A petrol pump smooths its flow with a flat rubber sheet that closes two fuel rooms. This part covers the sheet and traps air above it. Take the body's top face as the datum.
- The rooms are 53.8 mm across together, parted by a wall 3 mm wide; the body's joint face is 64 mm across.
- The sheet is 1.5 mm thick and must be held at 1.25 mm, however hard the screws are tightened. It has four 8 mm holes.
- Four M5 x 14 screws, with 9.5 mm heads and 1.2 mm washers, enter threads 9.4 mm deep. They lie on a 54 mm circle, at 52, 134, 232 and 322 degrees from the wall.
- Air must not pass from one side to the other.
- 36 kPa below the sheet, 110 °C, engine bay.
- Yearly need: 20,000.

The squeeze on the sheet can't be left to screw torque. Four bosses, 7.8 mm across and 1.25 mm high, pass through the sheet's 8 mm holes and land on the body, so they set the gap.

The cap is die-cast aluminium A380: a dome 11 mm high with a 2.1 mm roof and drafted sides. A rib, 3 mm wide at the joint, divides the air into two rooms and presses the sheet on the body's wall. The uneven screw angles, taken over from the body, let the cap fit only with the two in line.

The screw seats are sunk to 4.75 mm above the body's face. With the washer, that leaves 8 mm of each screw in its thread. The recesses are 10.8 mm wide and open outward, so they leave the die without an undercut. The screw holes are cored; only the joint face and the bosses' ends are milled, in one setting, as a cast boss 0.1 mm off its height would change the sheet's 0.25 mm squeeze by 40%.

The model, in FreeCAD:

```python
"""Cap. The body's top face is at z = TOP_Z, 30.25 mm above the origin, and its wall runs along x."""

import FreeCAD as App
import Part
from FreeCAD import Vector
from math import radians, sin, tan

STOCK = 0.5  # on cast faces that are machined
CORE_DRAFT = 2.6
BOSS_DRAFT = 3
SHEET_GAP = 1.25
CLEAR_D = 5.5
CAP_R, CAP_PCD, CAP_TURN, CAP_SEAT = 32, 54, 52, 35
CAP_KEY = 8  # one far screw is out of step, so the cap fits only with its divider on the body's
CAP_ANGLES = [CAP_TURN + a for a in (0, 90 - CAP_KEY, 180, 270)]
TOP_Z = 30.25
CAP_Z = TOP_Z + SHEET_GAP
CHAMBER_R = 26.9
DIVIDER_W = 3
COLUMN_R = 4.8
CAP_RISE, CAP_WALL, RECESS_R = 11, 2.1, 5.4
DOME = [(0, CAP_Z - STOCK), (CAP_R, CAP_Z - STOCK), (CAP_R - 0.2, 34.3, 0.6), (28.9, 34.4, 0.6), (28.5, CAP_Z + CAP_RISE, 3.5), (0, CAP_Z + CAP_RISE)]
STOP_D = 7.8
ORIGIN, Z_AXIS = Vector(0, 0, 0), Vector(0, 0, 1)


def outline(corners):
    """A polygon, rounded where a corner has a radius."""
    points = [Vector(c[0], 0, c[1]) for c in corners]
    edges, ends = [], []
    for i, corner in enumerate(corners):
        point = points[i]
        start = end = point
        if len(corner) == 3:
            radius = corner[2]
            back = (points[i - 1] - point).normalize()
            ahead = (points[(i + 1) % len(points)] - point).normalize()
            half = back.getAngle(ahead) / 2
            start = point + back * (radius / tan(half))
            end = point + ahead * (radius / tan(half))
            middle = point + (back + ahead).normalize() * (radius / sin(half) - radius)
            edges.append(Part.Arc(start, middle, end).toShape())
        ends.append((start, end))
    for i in range(len(ends)):
        edges.append(Part.makeLine(ends[i - 1][1], ends[i][0]))
    return Part.Face(Part.Wire(Part.sortEdges(edges)[0]))


def at_screws(shape):
    """Copies of a shape made for a screw on the x axis, one at each screw."""
    return [shape.rotated(ORIGIN, Z_AXIS, a) for a in CAP_ANGLES]


def twin_rooms(depth, column):
    """The inlet and outlet sides, cored up from z = 0 between the divider and the screw columns."""
    lean = depth * sin(radians(CORE_DRAFT))
    rooms = Part.makeCone(CHAMBER_R, CHAMBER_R - lean, depth)
    section = Part.makePolygon([
        Vector(-CAP_R, -DIVIDER_W / 2, 0),
        Vector(-CAP_R, DIVIDER_W / 2, 0),
        Vector(-CAP_R, DIVIDER_W / 2 + lean, depth),
        Vector(-CAP_R, -DIVIDER_W / 2 - lean, depth),
        Vector(-CAP_R, -DIVIDER_W / 2, 0),
    ])
    divider = Part.Face(section).extrude(Vector(2 * CAP_R, 0, 0))
    rooms = rooms.cut(divider)
    post = Part.makeCone(column, column + lean, depth, Vector(CAP_PCD / 2, 0, 0))
    for p in at_screws(post):
        rooms = rooms.cut(p)
    return rooms.makeFillet(1, [e for e in rooms.Edges if abs(e.CenterOfMass.z) > 0.1])


def cap_core():
    """The two air rooms of the damper, and the screw holes."""
    core = twin_rooms(CAP_RISE - CAP_WALL + STOCK, RECESS_R + CAP_WALL).translated(Vector(0, 0, CAP_Z - STOCK))
    depth = CAP_SEAT - TOP_Z + STOCK
    hole = Part.makeCone(CLEAR_D / 2 + 0.2, CLEAR_D / 2, depth, Vector(CAP_PCD / 2, 0, TOP_Z - STOCK))
    return core.fuse(at_screws(hole))


def cap_outside():
    # the dome's seam lies at a screw, where the recess and seat take it away
    cap = outline(DOME).revolve(ORIGIN, Z_AXIS, 360).rotated(ORIGIN, Z_AXIS, CAP_TURN)

    # screw recesses, round towards the middle and open to the outside
    screw = Vector(CAP_PCD / 2, 0, CAP_SEAT)
    top_r = RECESS_R + CAP_RISE * tan(radians(BOSS_DRAFT))
    round_end = Part.makeCone(RECESS_R, top_r, CAP_RISE, screw, Z_AXIS, 180).rotated(screw, Z_AXIS, 90)
    section = Part.makePolygon([
        screw + Vector(0, -RECESS_R, 0),
        screw + Vector(0, RECESS_R, 0),
        screw + Vector(0, top_r, CAP_RISE),
        screw + Vector(0, -top_r, CAP_RISE),
        screw + Vector(0, -RECESS_R, 0),
    ])
    open_end = Part.Face(section).extrude(Vector(0.3 * CAP_PCD / 2, 0, 0))
    recess = round_end.fuse(open_end).removeSplitter()
    for r in at_screws(recess):
        cap = cap.cut(r)

    seat = Part.makeCone(COLUMN_R - 0.1, COLUMN_R - 0.2, 1.5, screw - Vector(0, 0, 1.5))
    seat = seat.rotated(screw, Z_AXIS, 180)  # seam inside the dome
    for s in at_screws(seat):
        cap = cap.fuse(s)
    return cap.removeSplitter()


above = Part.makeBox(3 * CAP_R, 3 * CAP_R, 2 * CAP_RISE, Vector(-1.5 * CAP_R, -1.5 * CAP_R, CAP_Z))
stops = at_screws(Part.makeCylinder(STOP_D / 2, SHEET_GAP, Vector(CAP_PCD / 2, 0, TOP_Z)))

result = cap_outside().common(above).fuse(stops).cut(cap_core()).removeSplitter()
Part.show(result)
```
